A ball launcher's barrel tilts between two ears. This part clamps it on the right and is also its pivot there.

- Ear: polycarbonate, 3.2 mm thick, hole 6.2 mm. A flat pad of 12 mm surrounds the hole outside.
- Barrel: M4 thread on the tilt axis. It starts 3.9 mm in from the ear's outer face and is 5 mm deep. Balls pass right behind it, so nothing may stick out there.
- Clamping: 100 N, by fingers alone, pulls the barrel into a toothed plate behind the ear.
- Releasing: the barrel must come 0.7 mm out of the teeth and still turn on this part.
- Used often, indoors, with dry hands.
- 20,000 a year.

100 N on an M4 thread takes about 0.1 N m at a friction of 0.15: 0.04 in the thread, and 0.06 under the stem, which rubs on the ear at a mean radius of 3.8 mm. On a 10 mm knob that is 10 N from each of two fingers. A length of 11 mm gives them room. If the knob were smooth, at a friction of about 0.4, dry fingers would have to pinch it with 25 N, half of what many adults can, and too much for a screw that is used often. So it has a straight knurl of 0.8 mm pitch along its length, 0.3 mm deep. The skin sinks into the grooves and pushes on flanks of 45°, which holds like a friction of about 0.8: the pinch falls to 10 / 0.8, about 13 N, a quarter of what many adults can.

Under it a stem of 9 mm presses on the ear: 100 N on 33 mm² is 3 MPa, harmless to polycarbonate. The pivot is a 6 mm shoulder, only 2.5 mm long. It is 0.7 mm shorter than the ear is thick, so the stem always clamps before the shoulder can touch anything.

The thread ends 8.2 mm below the stem, 0.7 mm short of the balls' bore. A turn and a quarter frees 0.88 mm, enough for the teeth, and over 3 mm of thread stays engaged.

All these diameters share one axis, so the screw is turned and knurled from brass bar in one chucking. Brass cuts fast and needs no coating.

The model, in build123d:

```python
"""Tilt thumbscrew. Its shoulder is shorter than the ear is thick, so that the stem clamps the ear."""

import math
from build123d import *

DRAFT = 0.6
EAR_IN = 27
EAR_OUT = 30.2
PIVOT_D = 6
KNOB_D, KNOB_L, STEM_D, STEM_L = 10, 11, 9, 4  # brass thumbscrew
KNURLS, KNURL_H = 39, 0.3  # straight knurl: its grooves, at 0.8 mm pitch, and their depth
THUMB_PLAY, RELIEF_D, RELIEF_L = 0.7, 3, 1.1  # its shoulder's gap; the relief behind an M4 thread
PIVOT_THREAD = 5
LOW, HIGH = (Align.CENTER, Align.CENTER, Align.MIN), (Align.CENTER, Align.CENTER, Align.MAX)


def post(d, start, end, plane=Plane.XY, draft=DRAFT):
    """A round boss or hole, d across at start; it narrows toward end by the draft."""
    foot = Plane(plane.offset(start).origin, plane.x_dir, plane.z_dir * math.copysign(1, end - start))
    length = abs(end - start)
    return Solid.make_cone(d / 2, d / 2 - length * math.tan(math.radians(draft)), length, foot) if draft else Solid.make_cylinder(d / 2, length, foot)


ear = EAR_OUT - EAR_IN
with BuildPart() as screw:
    Cylinder(STEM_D / 2, STEM_L, align=LOW)
    with Locations((0, 0, STEM_L)):
        Cylinder(KNOB_D / 2, KNOB_L, align=LOW)
    chamfer(screw.faces().sort_by(Axis.Z)[-1].edges(), 1)
    with BuildSketch():  # V grooves of the knurl, which pass clear of the stem
        with PolarLocations(KNOB_D / 2, KNURLS, 90):
            Rectangle(KNURL_H * math.sqrt(2), KNURL_H * math.sqrt(2), 45)
    extrude(amount=STEM_L + KNOB_L, mode=Mode.SUBTRACT)
    Cylinder(PIVOT_D / 2, ear - THUMB_PLAY, align=HIGH)
    Cylinder(RELIEF_D / 2, ear + PIVOT_THREAD - 1, align=HIGH)
    add(post(4, THUMB_PLAY - ear - RELIEF_L, -ear - PIVOT_THREAD, draft=0))
    chamfer(screw.faces().sort_by(Axis.Z)[0].edges(), 0.5)

result = screw.part
```
